The angle sensor of a servo motor must sit square and central over a magnet on the shaft's tail. This piece holds its board.

Heights are from the end shield's rear face, x and y from the shaft axis. The shield has a nose 42 mm in diameter and 2 high, with a bored 26 mm hole that is true to the bearing, and M3 threads at (0,±26.8). The magnet's hub, 12 in diameter, turns at 3000 rpm and ends 10.5 high. The board is 44 in diameter and 1.2 thick, with its underside 12.5 high. It takes 2.2 x 6.5 tapping screws at radius 17.5, at 60, 180 and 300° from x, and has 2 mm locating holes at radius 19, at 120 and 240°.

Stay inside a 30.7 radius, where the shield's rim stands with a 0.8 mm fillet at its foot. Clear an earth terminal of 2.8 radius at (19,19), its pad of 3.25 radius and 2 high, and the 6.5 mm hole at (26.5,0) through which its wire comes. Expect nearly 100 °C and some vibration. 20,000 a year.

Centring comes first, so the piece locates in the bored hole, not by its screws. A ring of 25.9 mm enters the 26 mm hole. Round it, an outer wall passes over the nose with 0.3 mm to spare and stays within 23.1 mm of the axis, clear of the earth terminal, its pad and the wire's hole.

Both walls rise to a deck 8 mm above the shield. The opening through it is at least 22.6 mm across, ample for the 12 mm hub. Three posts carry the board at 12.5 mm, 2 mm above the magnet, which is room for the sensor chip. Their 1.8 mm holes take the tapping screws. Two pegs of 1.9 mm fix the board's position, so the screws only clamp.

Two ears, 2 mm thick, take the M3 screws. They reach 30.3 mm from the axis, but the fillet at the rim's foot starts at 30.0 mm, and sharp lower edges would foul it by 0.06 mm. So the ears' lower edges have a 0.4 mm chamfer: their seat ends at 29.9 mm, clear of the fillet even when the ring's 0.05 mm of play is taken up. Glass-filled PBT keeps its size when warm and takes up little moisture, unlike nylon. All features run along the axis, so a plain two-part mould makes it.

The model, in FreeCAD:

```python
"""Encoder carrier. The end shield's rear face, from which the brief gives heights, is at z = 87 here."""

import math
import FreeCAD as App
import Part
from FreeCAD import Vector

SHIELD_END = 87
NOSE_D, NOSE_END, NOSE_HOLE = 42, 89, 26  # the end shield's nose, whose hole locates the encoder
CARRIER_SCREWS = [(0, 26.8), (0, -26.8)]
CARRIER_WALL, CARRIER_DECK = 1.8, 95
ENCODER_AT = 99.5
ENCODER_T = 1.2
POST_R = 17.5
POST_ANGLES = (60, 180, 300)
DOWEL_R, DOWEL_ANGLES, DOWEL_D = 19, (120, 240), 2  # two pegs of the carrier centre the encoder board
polar = lambda r, degrees: (r * math.cos(math.radians(degrees)), r * math.sin(math.radians(degrees)))
POSTS = [polar(POST_R, a) for a in POST_ANGLES]
DOWELS = [polar(DOWEL_R, a) for a in DOWEL_ANGLES]


def turned(points):
    """A turned shape: points (diameter, z), or (diameter, z, corner radius)."""
    corners = [Vector(p[0] / 2, 0, p[1]) for p in points]
    face = Part.Face(Part.makePolygon(corners + corners[:1]))
    shape = face.revolve(Vector(0, 0, 0), Vector(0, 0, 1), 360)
    for d, z, r in (p for p in points if len(p) > 2):
        edges = [e for e in shape.Edges
                 if isinstance(e.Curve, Part.Circle)
                 and abs(e.Curve.Radius - d / 2) < 1e-4
                 and abs(e.Curve.Center.z - z) < 1e-4]
        shape = shape.makeFillet(r, edges)
    return shape


def tapered(place, d, z, height):
    """A round peg that narrows upwards by 1 degree a side."""
    return Part.makeCone(d / 2, d / 2 - height * math.tan(math.radians(1)), height, Vector(*place, z))


inside, spigot, under = NOSE_D + 0.6, NOSE_HOLE - 0.1, CARRIER_DECK - CARRIER_WALL
outside = inside + 2 * CARRIER_WALL

# Ears
r, y = 3.5, CARRIER_SCREWS[0][1]
slot = Part.Wire([
    Part.LineSegment(Vector(r, -y, SHIELD_END), Vector(r, y, SHIELD_END)).toShape(),
    Part.Arc(Vector(r, y, SHIELD_END), Vector(0, y + r, SHIELD_END), Vector(-r, y, SHIELD_END)).toShape(),
    Part.LineSegment(Vector(-r, y, SHIELD_END), Vector(-r, -y, SHIELD_END)).toShape(),
    Part.Arc(Vector(-r, -y, SHIELD_END), Vector(0, -y - r, SHIELD_END), Vector(r, -y, SHIELD_END)).toShape(),
])
ears = Part.Face(slot).extrude(Vector(0, 0, 2))
foot = [e for e in ears.Edges if e.BoundBox.ZMax < SHIELD_END + 0.01]
ears = ears.makeChamfer(0.4, foot)  # the ears clear the fillet at the foot of the shield's rim
ears = ears.cut([Part.makeCylinder(1.7, 4, Vector(*p, SHIELD_END - 1)) for p in CARRIER_SCREWS])

# Cup, posts and dowels
cup = turned([(0, SHIELD_END), (outside, SHIELD_END), (outside - 0.4, CARRIER_DECK, 1.5), (0, CARRIER_DECK)])
pegs = [tapered(p, 4.8, CARRIER_DECK, ENCODER_AT - CARRIER_DECK) for p in POSTS]
pegs += [tapered(p, 3, CARRIER_DECK, ENCODER_AT - CARRIER_DECK - 0.2) for p in DOWELS]
dowel_top = ENCODER_AT + ENCODER_T + 0.6
for p in DOWELS:
    dowel = Part.makeCylinder((DOWEL_D - 0.1) / 2, dowel_top - CARRIER_DECK, Vector(*p, CARRIER_DECK))
    pegs.append(dowel.makeChamfer(0.3, [e for e in dowel.Edges if e.CenterOfMass.z > dowel_top - 0.01]))
carrier = cup.multiFuse([ears] + pegs).removeSplitter()

# Room for the nose, the middle hole and the screw holes of the posts
groove = turned([(spigot - 0.6, SHIELD_END), (inside, SHIELD_END), (inside - 0.3, under, 0.8), (spigot + 0.3, under, 0.5), (spigot, NOSE_END + 0.3), (spigot, SHIELD_END + 0.5)])
carrier = carrier.cut(groove)
carrier = carrier.cut(tapered((0, 0), spigot - 3, SHIELD_END, CARRIER_DECK - SHIELD_END))
carrier = carrier.cut([Part.makeCylinder(0.9, 8, Vector(*p, ENCODER_AT - 8)) for p in POSTS])

result = carrier.removeSplitter()
Part.show(result)
```
